Turning a knob drives a grinding table through 270 mm by a pinion with 22 teeth of module 1.5 and 15 mm face, whose axis lies 40 mm below the table's flat underside. The part that it drives lies against that underside, in a channel in the saddle 20 mm wide with its floor 26 mm below the table; over the stroke the pinion stands from 227.5 mm left to 42.5 mm right of the part's middle; a lug under the table at each end holds it by an M6 screw 12 mm below the underside, and the lugs' inner faces end the stroke on two rubber buffers on the saddle, whose outer ends are 271 mm apart. The push is 50 N, grease is renewed monthly, and 500 are wanted a year.

The length sets the stroke. The lugs stand against the rack's ends, so it is 271 + 270 = 541 mm long.

The pinion's pitch radius is 16.5 mm, which puts the pitch line 40 - 16.5 = 23.5 mm below the table. With 1.5 mm of tooth beyond that the rack is 25 mm deep, and clears the channel's floor by 1 mm. It is 15 mm wide, like the pinion, with 2.5 mm free on each side.

The teeth point down, so the pinion's separating force, 50 x tan 20 = 18 N, presses the rack onto the table. Two end screws are therefore enough, in M6 threads 14 mm deep. Between them the bar hangs by its own weight, and sags 5 x 0.027 x 541⁴ / (384 x 206,000 x 12,600) = 0.01 mm, which the mesh does not notice.

It is milled from C45 bar, has its teeth cut, and is blackened.

The part in CadQuery (millimetres):

```python
"""Rack. Module 1.5, teeth downward. Origin: middle of the face under the table"""

import math
import cadquery as cq

PITCH = {2: 0.4, 3: 0.5, 4: 0.7, 5: 0.8, 6: 1, 8: 1.25, 10: 1.5, 12: 1.75, 14: 1.5, 16: 2}  # coarse, but for M14
CROSS_X = 99
SADDLE_W = 184
WING_X = -34
TABLE_H = 35
TABLE_X = 18.5
TABLE_TOP = 205
TRAVERSE_RANGE = (-75, 195)
TABLE_Z = TABLE_TOP - TABLE_H
BUFFER_H = 15
BUFFER_PLATE_T = 8
MODULE = 1.5
PINION_TEETH = 22
KNOB_X = -14
KNOB_Z = 130
RACK_W = 15
RACK_SCREW_Z = -12
PINION_R = MODULE * PINION_TEETH / 2
BUFFER_PLATES_X = (WING_X - BUFFER_PLATE_T, CROSS_X + SADDLE_W / 2)
BUFFERS_X = (BUFFER_PLATES_X[0], BUFFER_PLATES_X[1] + BUFFER_PLATE_T)
RACK_L = BUFFERS_X[1] - BUFFERS_X[0] + 2 * BUFFER_H + TRAVERSE_RANGE[1] - TRAVERSE_RANGE[0]


def tan(angle):
    return math.tan(math.radians(angle))


def drill_point(d):
    return d / 2 / tan(59)


def tapped_hole(d, depth):
    """Half the section of a blind thread, along x; under the thread the drill goes deeper."""
    core, core_depth = d - PITCH[d], depth + 3 * PITCH[d]
    return [
        (0, 0),
        (0, d / 2),
        (depth, d / 2),
        (depth, core / 2),
        (core_depth, core / 2),
        (core_depth + drill_point(core), 0),
    ]


RACK_LINE, RACK_PITCH = KNOB_Z + PINION_R - TABLE_Z, math.pi * MODULE
RACK_GAPS = [(KNOB_X - TABLE_X + RACK_L / 2) % RACK_PITCH - RACK_L / 2 + k * RACK_PITCH for k in range(1, int(RACK_L / RACK_PITCH) - 1)]

tips, root = RACK_LINE - MODULE, RACK_LINE + 1.25 * MODULE
wide, narrow = RACK_PITCH / 4 + MODULE * tan(20), RACK_PITCH / 4 - 1.25 * MODULE * tan(20)
gaps = [(gap + x, z) for gap in RACK_GAPS for x, z in ((-wide, tips), (-narrow, root), (narrow, root), (wide, tips))]
rack = (
    cq.Workplane("XZ")
    .polyline([(-RACK_L / 2, 0), (-RACK_L / 2, tips), *gaps, (RACK_L / 2, tips), (RACK_L / 2, 0)])
    .close()
    .extrude(RACK_W / 2, both=True)
)

# end threads
end_thread = (
    cq.Workplane("XZ", origin=(-RACK_L / 2, 0, RACK_SCREW_Z))
    .polyline(tapped_hole(6, 14))
    .close()
    .revolve(360, (0, 0, 0), (1, 0, 0))
)
rack = rack.cut(end_thread).cut(end_thread.mirror("YZ"))

result = rack
```
